In a toy drone the lithium pouch cell lies under the circuit board. Something has to hold the two together during assembly and stop the 3.5 g cell rattling afterwards, without squeezing it when it swells with age.

Take the middle of the board's underside as datum. The cell is covered by a smooth film, 12 x 17.5 mm, whose face is 1.25 mm below the board. Components hang down as much as 0.6 mm. A switch begins 6.3 mm to one side. The cell may grow by up to 0.5 mm toward the board. It gets warm in use but stays dry. Quantity: 200,000 a year.

Rattle and swelling ask for the same thing, a soft filler that is always slightly compressed. I use foam 1.5 mm thick in the 1.25 mm gap, so it starts 0.25 mm squeezed. It moulds itself round the components and can still give the 0.5 mm that the cell may need, which leaves 0.15 mm for the flattened foam over the tallest ones.

Adhesive on both faces joins board and cell into one unit that can be handled while the leads are soldered. The pad is 9 x 15 mm, which keeps it inside the film all round and 1.8 mm from the switch. It is a plain rectangle with 0.5 mm corners, die cut from strip.

The part in CadQuery (millimetres):

```python
"""Cell pad, not yet squeezed. The origin is the middle of its face on the cell's film; the face at z = 1.5 sticks to the board's underside."""

import cadquery as cq

DIE_CORNER_R = 0.5
PAD_SIZE = (9, 15, 1.5)


def die_cut(length, width, thickness):
    return (
        cq.Workplane("XY")
        .rect(length, width)
        .extrude(thickness)
        .edges("|Z")
        .fillet(DIE_CORNER_R)
    )


result = die_cut(*PAD_SIZE)
```
